Each of the two front lamps of a small camera robot needs a cup that gathers its light forward and hides the circuit board, 120,000 a year. The lamp is a 3.2 mm square LED, 2 mm high, taking up to 0.45 W (3 V, 150 mA) all night, with about 65 °C around it. A black housing begins 1 mm above the board with a 7.7 mm hole centred on the lamp, and its outer surface lies about 5.8 mm above the board at the lamp's middle, falling to 3.7 at one edge of the hole; nothing may stand more than 0.3 mm out of the hole, and there is room for about 9.2 mm under the housing.

The LED's corners reach 2.26 mm from its middle, so the cup starts with a round bore of 2.4 mm radius. From 1 mm above the board this opens as a cone to 3.15 mm at the rim, 3.9 mm up. At the lamp's middle the rim's plane lies about 1.9 mm below the housing's surface; at the low edge of the hole the rim stands about 0.2 mm proud.

The body is 7.6 mm across at the flange and 7.5 at the rim, which slips into the 7.7 mm hole. The flange is 8.7 mm across and 1 mm thick, exactly the space between board and housing, so the cup is held without glue or screws.

ABS in a pale colour would stand the 65 °C, but not the lamps' own heat. About two thirds of each lamp's 0.45 W turns to heat, 0.6 W for the two. Their board's two faces, some 14 cm² together, shed about 0.014 W per °C in still air, so the board runs some 40 °C hotter than the air, near 105 °C, and the flange lies on it. ABS softens at about 95 °C. The cup must therefore be moulded in white polycarbonate, which keeps its shape to about 125 °C and shrinks about as much, so the mould can stay. The mould's polished core gives the cone its shine without plating. The shape is fully round, so it fits either lamp in any turn.

CAD program (CadQuery, mm):

```python
"""Reflector."""

import cadquery as cq

GAP = 0.1  # seam between two mouldings
LAMP_D = 7.7
LAMP_RIM = 36.4
LAMP_BOARD_Y = -32.5
FLANGE_T = 1


def make_reflector():
    """Along z from the lamp board; the flange is trapped behind the housing."""
    high = LAMP_RIM + LAMP_BOARD_Y
    return (
        cq.Workplane("XZ")
        .polyline([
            (2.4, 0),
            (LAMP_D / 2 + 0.5, 0),
            (LAMP_D / 2 + 0.5, FLANGE_T),
            (LAMP_D / 2 - 0.05, FLANGE_T),
            (LAMP_D / 2 - GAP, high),
            (LAMP_D / 2 - 0.7, high),
            (2.4, FLANGE_T),
        ])
        .close()
        .revolve(360, (0, 0), (0, 1))
    )


result = make_reflector()
```
